- Rear half of a toy robot's head, which houses a 28 x 5 mm speaker and turns on a neck post.
- Datum: the head's centre; x across, y back from the seam, z up.
- Front half: a barrel of radius 36 at x 0 and 23.9 at x ±37. Its 4.6 mm posts, piloted for 2.3 mm screws, end at y -9, at (x, z) = (±33, ±15).
- Neck post on the z axis: 11.5 mm, with a 13.6 mm flange from z -32.7 to -31.1 that carries the head, and a coil spring from z -27.8 to -24.6.
- Ear discs: 35 mm, with 37.4 x 1.4 mm flanges from x ±43.5 outward.
- Window: sunk in the crown across the seam, 26.6 mm wide there and 58 mm long in y, with its foot at z 20.5.
- Window tabs: out to x ±16.5, 15 mm long in y, z 29.8 to 32.
- The collar below has a recess to radius 10.5, floor at z -38.2, whose flanks must stop the head 40° each way against 0.45 N m.
- 200,000 a year.

The neck post, the ears and the window's tabs lie across the seam, so this half can hold its share of each without extra fastenings. It is an ABS shell with a 1.6 mm wall and a rebate for the front half's tongue. Ribs form half-bearings above and below the post's flange and over the spring; others back the ear flanges and enclose the window's tabs. Four screw tubes reach 9.8 mm past the seam to meet the front posts.

The speaker drops into a 28.2 mm seat from inside, under two screws with washers, 16.2 mm from its centre. Its 0.5 mm rim and 0.6 mm gasket just fill a seat 1.1 mm deep: the washers then land on the posts with no squeeze left for the rim, and the speaker can buzz. So the seat is 0.9 mm deep, with the two posts level with its lip; the rim stands 0.2 mm proud of them, and the washers press it down on its gasket. Five slots, 1.8 mm wide, let the sound out.

A fin under the shell runs in the collar's recess. At a mean radius of 8 mm, 0.45 N m is 56 N on it. The fin is 3 mm thick, about 4.1 mm long and stands 2.8 mm out, so even a load at its tip bends it to only about 25 MPa.

CAD program (CadQuery, mm):

```python
"""Head rear."""

import math
import cadquery as cq

WALL = 1.8
HEAD_WALL = 1.6
RIB = 1.2
SKIN_DRAFT, RIB_DRAFT = 2, 0.6
LIP, LIP_H, PLAY = 0.85, 1, 0.1  # tongue and rebate of the seams, and the gap round an inset piece
SHORT = 6.5
POST_D = 4.6
PILOT_D = 1.85
CLEAR_D = 2.5
WELL_D, TUBE_D, WELL_FLOOR, SPIGOT = 4.8, 7, 1.6, 0.8  # a screw sits in a well, whose foot takes the post of the other half
SPRING_ROOM = 3.2
JOURNAL = 1.6
HEAD_Z = 167.5
BARREL_R, BARREL_ARC = 36, 62.6
HEAD_END = [(-48.3, 0, 0), (-46.2, 24.3, 4.5), (-38, 25.4, 0), (-37.6, 25, 0), (-33, 25, 0)]  # x, radius, corner
HELMET_RISE = 1.4
HELMET = [(0, 9.6, 80), (18.5, 11.2, 11), (25.2, 24, 20), (27.5, 42, 0)]
RIM_RISE, RIM = 2.6, [(11.7, -30.4, 10), (16.1, 0, 60), (11.7, 30.4, 10)]  # the white rim in which the window is sunk, seen from above
WINDOW_FOOT = 20.5
WINDOW = [(9.6, -29, 8.6), (14, 0, 60), (9.6, 29, 8.6)]  # seen from above
TAB_X = 16.5
TAB_W = 15
TAB_Z = 29.8
TAB_T = 2.2
SHELF_X = 13.5
EAR_X = 43.5
EAR_D = 35
HEAD_SCREWS = [(x, z, 9) for x in (-33, 33) for z in (-15, 15)]  # u, v and how far from the parting the halves meet
FIN_W = 3
FIN_REACH = 10
FIN_Z = 129.6
SPEAKER_D = 28  # outside diameter
SPEAKER_RIM_H = 0.6  # gasket thickness
SPEAKER_SEAT, SPEAKER_LIP = 27, SPEAKER_RIM_H + 0.3  # the speaker's 0.5 mm rim stands 0.2 proud of lip and posts, for the washers to press on
SPEAKER_SCREWS = [(-16.2, 0), (16.2, 0)]
SOUND_SLOTS = [(-8, 6), (-4, 9), (0, 10), (4, 9), (8, 6)]  # height and half length
RUN = 0.2  # play of a moulded pivot
NECK_D = 11.5
NECK_FLANGE_T = 1.8
HEAD_FLANGE_Z, NECK_SPRING_Z, NECK_TOP, NECK_BOX = 134.6, 139.7, 145.2, 12
X, Y, Z = cq.Vector(1, 0, 0), cq.Vector(0, 1, 0), cq.Vector(0, 0, 1)
REAR = (X, Z, Y)
OUTER = (Y, Z, X)
UP = (X, Y, Z)


def tan(degrees):
    return math.tan(math.radians(degrees))


def at(side, u, v, w=0):
    return side[0] * u + side[1] * v + side[2] * w


def across(points):
    """The same outline on the other side of u = 0."""
    return [(-p[0], *p[1:]) for p in reversed(points)]


def whole(half):
    """A symmetric outline from its half."""
    return half + across([p for p in half if p[0]])


def oblong(u0, u1, v0, v1, radius=0):
    return [(u0, v0, radius), (u1, v0, radius), (u1, v1, radius), (u0, v1, radius)]


def contour(points, side, w, grow=0):
    """A closed outline, offset by grow: corners (u, v, radius) joined by lines."""
    spots = [cq.Vector(p[0], p[1], 0) for p in points]
    near = list(zip(spots[-1:] + spots[:-1], spots, spots[1:] + spots[:1]))
    hand = math.copysign(1, sum(b.cross(c).z for _, b, c in near))
    corners = []
    for (a, b, c), (_, _, radius) in zip(near, points):
        into, out = (b - a).normalized(), (c - b).normalized()
        tip = b + (into + out).cross(Z) * (hand * grow / (1 + into.dot(out)))
        turn = math.atan2(into.cross(out).z, into.dot(out))
        corner = [tip]
        if radius:
            radius = max(radius + grow * math.copysign(1, turn * hand), 0.2)
            leg, bulge = radius * abs(math.tan(turn / 2)), radius * (1 / math.cos(turn / 2) - 1)
            corner = [tip - into * leg, tip + (out - into).normalized() * bulge, tip + out * leg]
        corners.append([at(side, p.x, p.y, w) for p in corner])
    edges = []
    for corner, following in zip(corners, corners[1:] + corners[:1]):
        if len(corner) == 3:
            edges.append(cq.Edge.makeThreePointArc(*corner))
        edges.append(cq.Edge.makeLine(corner[-1], following[0]))
    return cq.Wire.assembleEdges(edges)


def prism(points, side, w0, w1, grow=0, draft=0):
    """The outline at w0 carried to w1; with a draft it narrows on the way (widens, if negative)."""
    start = contour(points, side, w0, grow)
    if not draft:
        return cq.Solid.extrudeLinear(cq.Face.makeFromWires(start), side[2] * (w1 - w0))
    return cq.Solid.makeLoft([start, contour(points, side, w1, grow - abs(w1 - w0) * tan(draft))], True)


def rib(side, u0, u1, v0, v1, w0, w1):
    """A rib with its tip at w0, drafted toward its root at w1."""
    return prism(oblong(u0, u1, v0, v1), side, w0, w1, draft=-RIB_DRAFT)


def pocket(points, side, w0, w1, play=PLAY, draft=RIB_DRAFT):
    """A drafted pocket, open at w0, that leaves this play round the outline at its floor w1."""
    return prism(points, side, w0, w1, play + abs(w1 - w0) * tan(draft), draft)


def peg(side, u, v, d, w0, w1, draft=0):
    """A round of diameter d at w0 that runs to w1; with a draft it narrows on the way (widens, if negative)."""
    plane, length = cq.Plane(at(side, u, v, w0), at(side, 0.8, 0.6), side[2] * (w1 - w0)), abs(w1 - w0)
    if draft:
        solid = cq.Solid.makeCone(d / 2, d / 2 - length * tan(draft), length)
    else:
        solid = cq.Solid.makeCylinder(d / 2, length)
    return solid.moved(cq.Location(plane))


def beyond(side, w=0):
    """All that lies past the level w on that side."""
    return prism(oblong(-300, 300, -300, 300), side, w, w + 300)


def group(shapes):
    """Several shapes on one workplane."""
    return cq.Workplane().newObject(shapes)


def turned(half, grow=0):
    """A body of revolution about x from half its profile (x, radius, corner radius), offset by grow."""
    profile = half + [(x, -r, corner) for x, r, corner in reversed(half) if r]
    face = cq.Face.makeFromWires(contour(profile, UP, 0, grow)).intersect(beyond(REAR)).Faces()[0]
    return cq.Solid.revolve(face, 360, cq.Vector(0, 0, 0), X).rotate(cq.Vector(0, 0, 0), X, -60)


def barrel(grow=0):
    """The bulging middle of the head."""
    radius, half = BARREL_ARC + grow, 37
    centre = BARREL_R - BARREL_ARC
    edge = centre + math.sqrt(radius ** 2 - half ** 2)
    return (
        cq.Workplane("XY")
        .moveTo(-half, edge)
        .threePointArc((0, centre + radius), (half, edge))
        .lineTo(half, 0)
        .lineTo(-half, 0)
        .close()
        .revolve(360, (0, 0, 0), (1, 0, 0))
        .rotate((0, 0, 0), (1, 0, 0), -90)
    )


def head_skin(grow=0):
    ends = HEAD_END if grow > -0.5 else HEAD_END[:2] + [(-33, HEAD_END[2][1] + 0.5, 0)]
    return barrel(grow).union(turned(ends + across(ends), grow)).intersect(beyond(REAR))


def helmeted(grow=0):
    return head_skin(grow).union(barrel(HELMET_RISE + grow).intersect(prism(whole(HELMET), REAR, 0, 45, grow, 1)))


def rim_slab(grow, height):
    """The face of a half body that lies in the parting plane, carried to this height."""
    outline = helmeted(grow).faces("<Y").val().outerWire()
    return cq.Solid.extrudeLinear(cq.Face.makeFromWires(outline), Y * height)


# ribs round the neck
flange, coil = HEAD_FLANGE_Z - HEAD_Z, NECK_SPRING_Z - HEAD_Z
floor, roof, top = flange - PLAY, flange + NECK_FLANGE_T + PLAY, coil + SPRING_ROOM + RUN
neck = [rib(REAR, -NECK_BOX, NECK_BOX, *span, 0, 30) for span in ((-40, floor), (roof, roof + JOURNAL), (top, top + JOURNAL))]
neck += [rib(REAR, u, u + RIB, -39, top + 0.5, 0, 29) for u in (NECK_BOX - RIB, -NECK_BOX)]
ears = [rib(REAR, u, u + RIB, -30, 30, 0, 30).cut(peg(OUTER, 0, 0, EAR_D - 5, -50, 50)) for u in (EAR_X - 0.3 - RIB, 0.3 - EAR_X)]
web = TAB_X + RUN + PLAY  # each shelf hangs from the roof by a web, and a rib over it holds the tab down
channel = [(SHELF_X, web + WALL - 0.3, TAB_Z - PLAY - WALL, TAB_Z - PLAY, 25), (web, web + WALL, TAB_Z - 1, 40, 24), (SHELF_X, SHELF_X + RIB, TAB_Z + TAB_T, 40, 24)]
shelves = [rib(REAR, *sorted((s * u0, s * u1)), v0, v1, 0, root) for u0, u1, v0, v1, root in channel for s in (-1, 1)]

# the tubes that meet the posts from the other half, and the seat and posts of the speaker
tubes = [peg(REAR, u, v, TUBE_D, -w - SPIGOT, 40, -RIB_DRAFT) for u, v, w in HEAD_SCREWS]
clamps = [(u, v, SPEAKER_SEAT - SPEAKER_LIP) for u, v in SPEAKER_SCREWS]
seat = peg(REAR, 0, 0, SPEAKER_D + 3, SPEAKER_SEAT - SPEAKER_LIP, 40, -SKIN_DRAFT).cut(peg(REAR, 0, 0, SPEAKER_D - 2.7, 20, 41, 1.5))
posts = [peg(REAR, u, v, POST_D, w, w + 36, -1) for u, v, w in clamps]

# the skin with the window's rim, hollowed but for the ribs and bosses; the tubes reach past the parting
rim = barrel(RIM_RISE).intersect(prism(RIM + across(RIM), UP, WINDOW_FOOT, 45)).intersect(beyond(REAR))
room = helmeted(-HEAD_WALL).cut(group([*neck, *ears, *shelves, *tubes, seat, *posts]))
shell = helmeted().union(rim).cut(room).union(group([tube.cut(beyond(REAR)) for tube in tubes]))

# rebate
rebate = rim_slab(PLAY - LIP, LIP_H + 0.2).cut(rim_slab(-HEAD_WALL - 0.3, LIP_H + 0.2))
shell = shell.cut(group([rebate]))
shell = shell.cut(pocket(oblong(RIB - NECK_BOX, NECK_BOX - RIB, floor - 1.1, floor), REAR, -1, LIP_H + RUN))  # the rebate runs on through the neck's floor

# the openings along the seam: for the ears, the neck and the window
head_ways = [
    *(peg(OUTER, 0, 0, EAR_D + 2 * PLAY, s * EAR_X, s * 48.4) for s in (-1, 1)),
    peg(UP, 0, 0, NECK_D + RUN, -40, NECK_TOP - HEAD_Z),
    prism(WINDOW + across(WINDOW), UP, WINDOW_FOOT - 3, 42, PLAY),
]
shell = shell.cut(group(head_ways))
shell = shell.cut(pocket(oblong(-TAB_X - RUN, TAB_X + RUN, TAB_Z, TAB_Z + TAB_T), REAR, -2, TAB_W / 2 + PLAY))

# speaker
shell = shell.cut(peg(REAR, 0, 0, SPEAKER_D + RUN, SPEAKER_SEAT, 20, -SKIN_DRAFT))
shell = shell.cut(group([prism(oblong(-half, half, z - 0.9, z + 0.9, 0.8), REAR, 30, 40) for z, half in SOUND_SLOTS]))
shell = shell.cut(group([peg(REAR, u, v, PILOT_D + 0.06, w - 0.5, w + SHORT, 0.5) for u, v, w in clamps]))

# fin
fin = prism(oblong(-FIN_W / 2, FIN_W / 2, FIN_Z - HEAD_Z, 1.5 - BARREL_R), REAR, 4, FIN_REACH, draft=RIB_DRAFT)
shell = shell.union(group([fin.cut(peg(UP, 0, 0, NECK_D + RUN, -41, -30))]))

# the well for each screw's head, the hole for its shank and the socket for the post
wells = [peg(REAR, u, v, WELL_D, WELL_FLOOR - w, 40, -RIB_DRAFT) for u, v, w in HEAD_SCREWS]
holes = [peg(REAR, u, v, CLEAR_D, -w - 0.5, 3 - w) for u, v, w in HEAD_SCREWS]
sockets = [peg(REAR, u, v, POST_D + RUN, -w, -w - SPIGOT - 0.01) for u, v, w in HEAD_SCREWS]
shell = shell.cut(group([*wells, *holes, *sockets]))

result = shell
```
